The palm of a soft robot hand holds five rubber digits, their air inlets and wiring. Datum: centre of the wrist face; x to the fingers, y to the thumb, z to the back.

- Wrist plate at x = 0: hole 39; four M3 at radius 25.25, ±40° and ±115° from the top. A ring of bore 60.2 covers x 3 to 6.
- Digits: 18 x 18, round-backed, held over 12 mm. Finger mouths: x 96, y ±10 and ±30, z -0.8, fanned 5.5° apart, dipped 8°. Thumb mouth: (55, 45, -10), 42° out, 22° down, rolled 45° inward.
- Behind each root: six sensor ends and a 16 mm air neck, pushed back by 15 N.
- Five plug sockets, 10.2 x 4.6 x 5.
- A clear window in the back, 1.5 thick, x 22 to 80, with one front tab and two rear hooks.
- Knuckles at most 95 wide. Digits are exchangeable; load 0.3 kg. Two yearly.

Five sockets point in five directions, with undercuts in each. Powder-printed PA12 makes them in one piece, and two a year would never pay for a mould.

A round collar of radius 30 meets the wrist and flows into a flat hand, 83 mm across the knuckles. The hollow body's walls are 2.5 mm thick. The room behind each socket has a flat top, 8.5 mm above the digit's axis. Above each finger, a round top of 9.3 mm would leave about 0.3 mm of the ledge under the window's front edge, and powder-printed PA12 needs at least 0.7 mm; under the flat top the ledge is 1 mm thick.

Each socket is 0.25 mm tighter than the digit all round and has two barbs that bite 0.3 mm deeper, steep toward the root. They grip soft rubber but would not stop a hard pull, so an M3 set screw in an insert enters each root from the palm side. A keyhole in the socket's floor passes the air neck and grips the sensor ends.

The air's push is taken by an arm behind each socket, with a 3 mm thick eye that passes the tube and stops the neck's ferrule.

A rack across the wrist holds the five plug sockets and has notches for the window's hooks. With the window off, every plug is in reach.

The model, in CadQuery:

```python
"""Palm."""

import math
import cadquery as cq

HARNESS_R = 19.5
COLLAR_R, COLLAR_L, COLLAR_PCD, PALM_WALL, WINDOW_T = 30, 20, 50.5, 2.5, 1.5
COLLAR_ANGLES = (-115, -40, 40, 115)  # of its screws, from the top
KNUCKLE_X, KNUCKLE_W, KNUCKLE_H, SOCKET_L, SOCKET_FLOOR = 96, 83, 23, 12, 2.5
SQUEEZE, BARB, BARBS_X, BARB_L = 0.25, 0.3, (1.5, 8.5), 2.5  # what grips a digit's root
ROOT_SCREW_X = 6.3
ROOT_SCREW_L = 6
ROOT_SCREW_DEPTH = 11.8
BACKSTOP_W, BACKSTOP_T, BACKSTOP_HOLE = 6.2, 3, 4.2  # behind the ferrule, which the air pushes back
ROOM_TOP = 8.5  # above a digit's axis: leaves 1 of the ledge under the window's front edge
RACK_T = 4
RACK_PITCH = 6.4
RACK_Z = 10
DIGIT_SOCKET = (10.2, 4.6, 5)
PALM_ROWS = [(19, 29.3, 29.3, -29.3, 28.8, 28.8), (41, 32.5, 24, -24.5, 21, 21), (63, 38, 17.5, -17.5, 14, 10), (85, 41.2, 11.3, -11.3, 9, 3)]
WINDOW_X, WINDOW_Z, WINDOW_LEDGE = (22, 80), 5, 2.5
WINDOW_EDGE, WINDOW_FLARE, WINDOW_LEAN = (22, 18.5, 22), 14, 32  # on the thumb's side: a point, its angle in plan, and its lean, square to the skin
HOOK_Y, HOOK_W, HOOK_T, HOOK_Z, HOOK_BARB, HOOK_PLAY = 5.5, 8, 1.8, 17.5, 0.6, 0.2  # two hooks hold the window's rear edge: 25 N presses it in, at 1.3 % strain
TAB_W, TAB_L, TAB_T, TAB_Z, PRY_NOTCH = 8, 4, 1.4, 10, (6, 1.2)  # a tab holds its front edge
THUMB_AT, THUMB_OUT, THUMB_DIP, THUMB_ROLL, THUMB_WALL = (55, 45, -10), 42, 22, -45, 1.8
DIGIT_R = 9
FINGERS, FINGER_PITCH, FINGER_FAN, FINGER_DIP = {"index": "Medium", "middle": "Long", "ring": "Medium", "little": "Short"}, 20, 5.5, 8
NECK_R = 2.7
NECK_L = 16
FERRULE_T = 0.3
FLARE_W = 3.9
GUIDES = {"top": (3.6, 4.05, 45, 22), "middle": (4.85, -0.7, 0, 23), "bottom": (6.9, -6.9, 0, 15.5)}


def polar(r, angle):
    return r * math.cos(math.radians(angle)), r * math.sin(math.radians(angle))


def chamfered(points):
    """Corners (r, z) of a turned section; a third figure breaks that corner."""
    out = []
    for before, p, after in zip(points[-1:] + points, points, points[1:] + points[:1]):
        here = cq.Vector(p[:2])
        out += [(here + (cq.Vector(q[:2]) - here).normalized() * p[2]).toTuple()[:2] for q in (before, after)] if len(p) > 2 else [p]
    return out


FROM_X = (False, True, False)
COLLAR_SCREWS = [polar(COLLAR_PCD / 2, 90 + angle) for angle in COLLAR_ANGLES]


def digit_section(grow=0, x=0):
    """Round on the back, flat on the palm side."""
    r = DIGIT_R + grow
    section = cq.Workplane("YZ", origin=(x, 0, 0)).moveTo(r, 0).threePointArc((0, r), (-r, 0))
    if grow > 1:
        section = (
            section.lineTo(-r, grow - r)
            .tangentArcPoint((grow - r, -r), relative=False)
            .lineTo(r - grow, -r)
            .tangentArcPoint((r, grow - r), relative=False)
        )
    else:
        section = section.lineTo(-r, -r).lineTo(r, -r)
    return section.close()


def turn_about(axis, angle):
    return cq.Location((0, 0, 0), axis, angle)


ROOTS = {
    name: cq.Location((KNUCKLE_X, k * FINGER_PITCH, -0.8))
    * turn_about((0, 0, 1), k * FINGER_FAN)
    * turn_about((0, 1, 0), FINGER_DIP)
    * cq.Location((-SOCKET_L, 0, 0))
    for name, k in zip(FINGERS, (1.5, 0.5, -0.5, -1.5))
}
ROOTS["thumb"] = (
    cq.Location(THUMB_AT)
    * turn_about((0, 0, 1), THUMB_OUT)
    * turn_about((0, 1, 0), THUMB_DIP)
    * turn_about((1, 0, 0), THUMB_ROLL)
    * cq.Location((-SOCKET_L, 0, 0))
)


def palm_body(wall):
    """The palm between collar and knuckles, this far under its skin."""
    sections = []
    for x, half, top, bottom, r_top, r_bottom in PALM_ROWS:
        outline = cq.Wire.makePolygon(
            [cq.Vector(wall - half, bottom + wall), cq.Vector(half - wall, bottom + wall), cq.Vector(half - wall, top - wall), cq.Vector(wall - half, top - wall)],
            close=True,
        )
        section = cq.Face.makeFromWires(outline)
        section = section.fillet2D(r_bottom - wall, [v for v in section.Vertices() if v.Y < 0])
        section = section.fillet2D(r_top - wall, [v for v in section.Vertices() if v.Y > 0])
        sections.append(section.moved(cq.Location(cq.Plane.named("YZ", (x, 0, 0)))).outerWire())
    return cq.Workplane(obj=cq.Solid.makeLoft(sections))


def window_prism(inset):
    edge = cq.Plane(cq.Location(WINDOW_EDGE) * turn_about((0, 0, 1), WINDOW_FLARE) * turn_about((1, 0, 0), 90 - WINDOW_LEAN))
    return (
        cq.Workplane("XY", origin=(sum(WINDOW_X) / 2, 0, WINDOW_Z + inset))
        .box(WINDOW_X[1] - WINDOW_X[0] - 2 * inset, 2 * KNUCKLE_W, COLLAR_R, centered=(True, True, False))
        .intersect(cq.Workplane(edge).workplane(offset=inset).rect(400, 400).extrude(200))
    )


RACK_X, TAB_X = WINDOW_X[0] + WINDOW_LEDGE, WINDOW_X[1] - WINDOW_LEDGE - TAB_L / 2
RACK_Y = {name: k * RACK_PITCH for name, k in zip(ROOTS, (1, 0, -1, -2, 2))}
ROOT_SCREW = (ROOT_SCREW_X, 0, -ROOT_SCREW_DEPTH)


def ferrule_backstop():
    """An arm from a socket's floor, with an eye that the ferrule's step bears on."""
    r = BACKSTOP_W / 2
    arm = cq.Workplane("XY", origin=(-NECK_L - FERRULE_T - BACKSTOP_T, 0, -DIGIT_R - 0.6)).box(
        NECK_L + FERRULE_T + BACKSTOP_T - 1, BACKSTOP_W, DIGIT_R - NECK_R - 0.4, centered=FROM_X
    )
    return (
        cq.Workplane("YZ", origin=(-NECK_L - FERRULE_T, 0, 0))
        .moveTo(r, -DIGIT_R)
        .lineTo(r, 0)
        .threePointArc((0, r), (-r, 0))
        .lineTo(-r, -DIGIT_R)
        .close()
        .moveTo(0, 0)
        .circle(BACKSTOP_HOLE / 2)
        .extrude(-BACKSTOP_T)
        .union(arm)
    )


def window_hooks(grow):
    """They hang in front of the rack; each barb slopes both ways, so the window can be prised off."""
    face, tip = RACK_X + HOOK_PLAY, RACK_X + HOOK_PLAY - HOOK_BARB
    top = PALM_ROWS[0][2] - PALM_WALL - 0.2
    hook = (
        cq.Workplane("XZ")
        .polyline([(face + HOOK_T, top), (face, top), (face, HOOK_Z + 0.3), (tip, HOOK_Z), (tip, HOOK_Z - 0.4), (face + 0.2, HOOK_Z - 2), (face + HOOK_T, HOOK_Z - 2)])
        .close()
        .offset2D(grow, "intersection")
        .extrude(HOOK_W / 2 + 3 * grow, both=True)
    )
    return hook.translate((0, HOOK_Y, 0)).union(hook.translate((0, -HOOK_Y, 0)))


thumb, band = ROOTS["thumb"], KNUCKLE_X - SOCKET_L
thumb_socket = cq.Solid.makeLoft(
    [digit_section(THUMB_WALL - 0.3, -26).val(), digit_section(THUMB_WALL, 0).val(), digit_section(THUMB_WALL, SOCKET_L).val()], True
)

# for the optics, with a flat top
room = (
    digit_section(0.3, -SOCKET_FLOOR)
    .extrude(-NECK_L - 1.5)
    .cut(cq.Workplane("XY", origin=(0, 0, ROOM_TOP)).box(60, 60, 10, centered=(True, True, False)))
)

# passes the inlet, and grips the ends of the guides
(top_y, top_z, *_), (middle_y, middle_z, *_) = GUIDES["top"], GUIDES["middle"]
keyhole = (
    cq.Sketch()
    .circle(NECK_R + 0.7)
    .polygon([(middle_y, middle_z), (top_y, top_z), (-top_y, top_z), (-middle_y, middle_z), (middle_y, middle_z)])
)
for y, z, turn, _ in GUIDES.values():
    keyhole = keyhole.push([(y, z), (-y, z)]).rect(FLARE_W - 0.1, FLARE_W - 0.1, turn).reset()
keyhole = keyhole.clean()

socket = digit_section(-SQUEEZE).extrude(SOCKET_L + 4)
for x in BARBS_X:  # steep toward the root
    barb = cq.Solid.makeLoft([digit_section(-SQUEEZE - BARB, x).val(), digit_section(-SQUEEZE, x + BARB_L).val()], True)
    socket = socket.cut(digit_section(0, x).extrude(BARB_L)).union(barb)
socket = (
    socket.union(room)
    .union(cq.Workplane("YZ").placeSketch(keyhole).extrude(-SOCKET_FLOOR))
    .union(cq.Workplane("XY", origin=ROOT_SCREW).circle(2).extrude(ROOT_SCREW_L, both=True))
    .union(cq.Workplane("XY", origin=ROOT_SCREW).circle(2.2).extrude(-3 * ROOT_SCREW_L))  # the way in for insert, screw and key
)

# hangs across the wrist, with a slot for each digit's socket
rack_at = (RACK_X - RACK_T, 0, RACK_Z - DIGIT_SOCKET[0] / 2)
rack = cq.Workplane("XY", origin=rack_at).box(RACK_T, KNUCKLE_W, COLLAR_R, centered=FROM_X)
for y in RACK_Y.values():
    slot = cq.Workplane("XY", origin=rack_at).box(RACK_T, DIGIT_SOCKET[1] + 0.2, DIGIT_SOCKET[0], centered=FROM_X)
    rack = rack.cut(slot.translate((0, y, 0)))

rebate = window_prism(0).cut(palm_body(WINDOW_T))
hollow = (
    palm_body(PALM_WALL)
    .cut(cq.Workplane("YZ", origin=(band - 6, 0, 0)).rect(200, 200).extrude(50))
    .cut(rack)
    .cut(cq.Workplane("XY", origin=ROOT_SCREW).circle(3.8).extrude(-3 * ROOT_SCREW_L).val().moved(thumb))  # keeps the wall behind the key's way
)
backstop, catches = ferrule_backstop(), window_hooks(HOOK_PLAY / 2)

collar = (
    cq.Workplane("YX")
    .polyline(chamfered([(HARNESS_R - 2.2, -3), (HARNESS_R - 0.2, -3, 0.5), (HARNESS_R - 0.2, 0), (COLLAR_R, 0, 0.5), (COLLAR_R, COLLAR_L, 0.4), (COLLAR_R - 3.5, COLLAR_L),
                         (COLLAR_R - 3.5, 12), (HARNESS_R - 2.2, 7)]))
    .close()
    .revolve(360, (0, 0), (0, 1))
)
knuckles = (
    cq.Workplane("XY", origin=(band, 0, 0))
    .box(SOCKET_L, KNUCKLE_W, KNUCKLE_H, centered=(False, True, True))
    .edges("|X and <Z").fillet(2.5)
    .edges("|X and >Z").fillet(8.5)
)

palm = (
    palm_body(0)
    .union(thumb_socket.moved(thumb))
    .cut(hollow)
    .cut(rebate)
    .cut(window_prism(WINDOW_LEDGE))
    .union(collar)
    .union(knuckles)
)
sleeve = digit_section(1.1, -SOCKET_FLOOR).extrude(SOCKET_L)
screw_boss = cq.Solid.makeCone(3.6, 4.8, 2, cq.Vector(ROOT_SCREW))
for root in ROOTS.values():
    palm = palm.union(sleeve.val().moved(root))
for root in ROOTS.values():
    palm = palm.union(screw_boss.moved(root))
for root in ROOTS.values():
    palm = palm.cut(socket.val().moved(root))
for root in ROOTS.values():
    palm = palm.union(backstop.val().moved(root))

palm = (
    palm.cut(catches)
    .cut(
        cq.Workplane("XY", origin=(TAB_X, 0, TAB_Z + HOOK_PLAY - 2 * TAB_T))
        .box(TAB_L + 1, TAB_W + 3 * HOOK_PLAY, 2 * TAB_T, centered=FROM_X)
    )
    .cut(
        cq.Workplane("XY", origin=(RACK_X + 1, -COLLAR_R, WINDOW_Z - PRY_NOTCH[1]))
        .box(PRY_NOTCH[0], 2.4, PRY_NOTCH[1] + 0.5, centered=FROM_X)
    )
    .cut(cq.Workplane("YZ").pushPoints(COLLAR_SCREWS).circle(2).extrude(6.5))
)

result = palm
```
